Job: hold a boom plate at a fixed distance from the body plate of a walking combat robot, where a cross bar passes through both.

- Datum: the body plate's outer face. The boom plate's inner face lies 16 mm from it, and the two must be parallel.
- The bar's end, 5.97 mm in diameter, runs through the middle and locates both plates.
- An M4 screw in the bar's end clamps the stack with about 1.9 kN.
- A gear turns close by. Its tooth tips come within 5.2 mm of the bar's axis, between 5.5 and 13.5 mm from the datum.
- The robot is used indoors and takes knocks.
- Four are needed a year.

This is a short column in compression, and the passing gear sets how fat it can be. An outside diameter of 8 mm leaves 5.2 - 4 = 1.2 mm to the tooth tips; 12 mm would foul them.

The bore is 6.1 mm, loose on the bar, because the bar locates the plates and the sleeve only spaces them. With 0.3 mm chamfers outside, each end bears on a ring from 6.1 to 7.4 mm, or 13.8 mm2. The clamp puts 1,900 / 13.8 = 138 MPa on it, about half the yield strength of 6061-T6, so a stronger alloy gains nothing.

It is drilled and parted from bar, then faced to 16 mm. Facing keeps the ends square, which keeps the plates parallel.

CAD program (FreeCAD, mm):

```python
"""Frame sleeve."""

import FreeCAD as App
import Part
from FreeCAD import Vector

LEAD_IN = 0.3
PLATE = 3
BOOM_Y, BOOM_GAP = 108, 21
BOOM_OUTER_Y = BOOM_Y + PLATE + BOOM_GAP
TIE_D = 6
SLEEVE_D = 8
BAY = 43
OUTER_Y = BOOM_OUTER_Y + PLATE
BAY_Y = OUTER_Y - BAY


def sleeve(d, bore, length):
    tube = Part.makeCylinder(d / 2, length)
    rims = [e for e in tube.Edges if isinstance(e.Curve, Part.Circle)]
    tube = tube.makeChamfer(LEAD_IN, rims)
    return tube.cut(Part.makeCylinder(bore / 2, length + 2, Vector(0, 0, -1)))


FRAME_SLEEVE = (SLEEVE_D, TIE_D + 0.1, BOOM_Y - BAY_Y)

result = sleeve(*FRAME_SLEEVE)
Part.show(result)
```
